The push rod that moves an exoskeleton's ankle must change length with the wearer's shank. This part is its upper, outer half. All distances run along the rod from the centre of the upper ball joint.

- Upper end: a threaded stud with a shoulder at 37 mm and a plug 8.1 mm across and 5 mm long, to be joined for good.
- Lower half: a round rod of 8 mm that slides inside. Its end stands anywhere from 43 to 163 mm, in 10 mm steps.
- An M4 cross screw at 172 mm locks the two halves.
- Load: 1,000 N, pull and push, at every setting.
- Room: 15 mm across, where the rod passes the calf cuff.
- Sweat and indoor air.
- 80 a year.

A length of drawn 304 tube does the whole job: it resists sweat, welds to the stud and needs only sawing and one cross hole.

It is 10 mm outside with a 0.9 mm wall, so the bore is 8.2 mm. The 8 mm rod slides in it, and the 8.1 mm plug centres the stud for welding. Outside, 2.5 mm stays free all round in the 15 mm passage.

It runs from the stud's shoulder at 37 mm to 180 mm, so it is 143 mm long. That has room for the rod's end at the shortest setting and leaves 8 mm beyond the cross screw's centre.

The 4.1 mm cross hole is the weak place. There 18.3 mm² of steel remain, and 1,000 N gives 55 MPa. The screw bears on both walls with 1,000 / (2 x 4 x 0.9) = 139 MPa, still below the yield of 304.

The part in CadQuery (millimetres):

```python
"""Rod tube."""

import cadquery as cq

ROD_END_L = 30
ROD_SHOULDER = ROD_END_L + 5  # leaves room for a lock nut
TUBE_D = 10
TUBE_WALL = 0.9
TUBE_END = 180
STUD_COLLAR = 2
CROSS_SCREW = 172
CROSS_HOLE = 4.1


def make_rod_tube():
    z0 = ROD_SHOULDER + STUD_COLLAR
    tube = (
        cq.Workplane("XY", origin=(0, 0, z0))
        .circle(TUBE_D / 2)
        .circle(TUBE_D / 2 - TUBE_WALL)
        .extrude(TUBE_END - z0)
    )
    cross_hole = (
        cq.Workplane("YZ", origin=(0, 0, CROSS_SCREW))
        .circle(CROSS_HOLE / 2)
        .extrude(TUBE_D, both=True)
    )
    return tube.cut(cross_hole)


result = make_rod_tube()
```
